- One of two parallel bars in the lower section of a balanced lamp arm; a balance spring lies inside it.
- Datum: the near pivot; front is toward the lamp's head. The far pivot is at 410 mm. Both use 5 mm steel bushes, 12.5 mm long, pressed in.
- Friction washers on both sides leave 12.7 mm for the bar.
- The companion bar's centreline comes as close as 12.7 mm, where the two should meet as a stop. It lies in front, and a 6.5 mm slot in its rear wall lets the links' outer eye in.
- The spring, 10 mm across, hooks on the far bush and pulls 180 N.
- Its other hook pulls two links, 60 mm long, 4.5 wide and 5.6 thick over their rivet. Nylon discs of 10.5 mm guide their inner end, 75 to 86 mm up the bar.
- The links' outer eye, 9.4 mm across, swings from 5.9 mm in front of the bar's axis, 25 mm up, to 19 mm behind it, 18 mm up. It sits on a 2 mm plate that also holds the near bush, between two 4.5 mm collars.
- Push or pull along the bar: up to 850 N.
- 20,000 a year.

Half-inch square tube with a 0.8 mm wall answers most of this from stock. It fills the 12.7 mm between washers, meets its companion flat to flat, and its 11.1 mm bore guides the 10.5 mm discs. I saw mild steel to 423 mm, drill, mill and paint it.

Bar load and spring pull together bring at most about 1,030 N to a 5 mm bush in two walls: 1,030 / (2 x 0.8 x 5) = 130 MPa, a little over half of yield.

The plate and links must swing out on both sides, so the front and rear walls are slotted from the near end, which becomes a fork. The slots are 6.5 mm wide for the 5.6 mm rivet. Leaning forward, the links cross the rear wall up to about 65 mm, so that slot ends at 70. Leaning back they reach 52 mm, and the front slot ends at 56. Beyond them the discs run on whole walls.

The model, in FreeCAD:

```python
"""Lower spring bar."""

import FreeCAD as App
import Part
from FreeCAD import Vector

BAR_T = 0.8
BAR, BAR_R, BAR_L, TAIL = 12.7, 1, 410, 6.5  # half-inch tube
PIVOT_D = 5
LOWER_SPRING_SLOTS = [(1, -15, 70, 6.5), (-1, -15, 56, 6.5)]


def square_bar(side, radius):
    bar = Part.makeBox(
        side, side, BAR_L + 2 * TAIL, Vector(-side / 2, -side / 2, -TAIL)
    )
    corners = [e for e in bar.Edges if abs(e.tangentAt(e.FirstParameter).z) > 0.9]
    return bar.makeFillet(radius, corners)


tube = square_bar(BAR, BAR_R)
bore = square_bar(BAR - 2 * BAR_T, BAR_R - BAR_T)
tube = tube.cut(bore)

for z in (0, BAR_L):
    pivot = Part.makeCylinder(
        PIVOT_D / 2, 2 * BAR, Vector(0, -BAR, z), Vector(0, 1, 0)
    )
    tube = tube.cut(pivot)

for wall, start, end, width in LOWER_SPRING_SLOTS:
    r = width / 2
    left = Vector(0, -r, end - r)
    right = Vector(0, r, end - r)
    sides = Part.makePolygon(
        [right, Vector(0, r, start), Vector(0, -r, start), left]
    )
    tip = Part.Arc(left, Vector(0, 0, end), right).toShape()
    profile = Part.Face(Part.Wire(sides.Edges + [tip]))
    slot = profile.extrude(Vector(wall * BAR, 0, 0))
    tube = tube.cut(slot)

result = tube
Part.show(result)
```
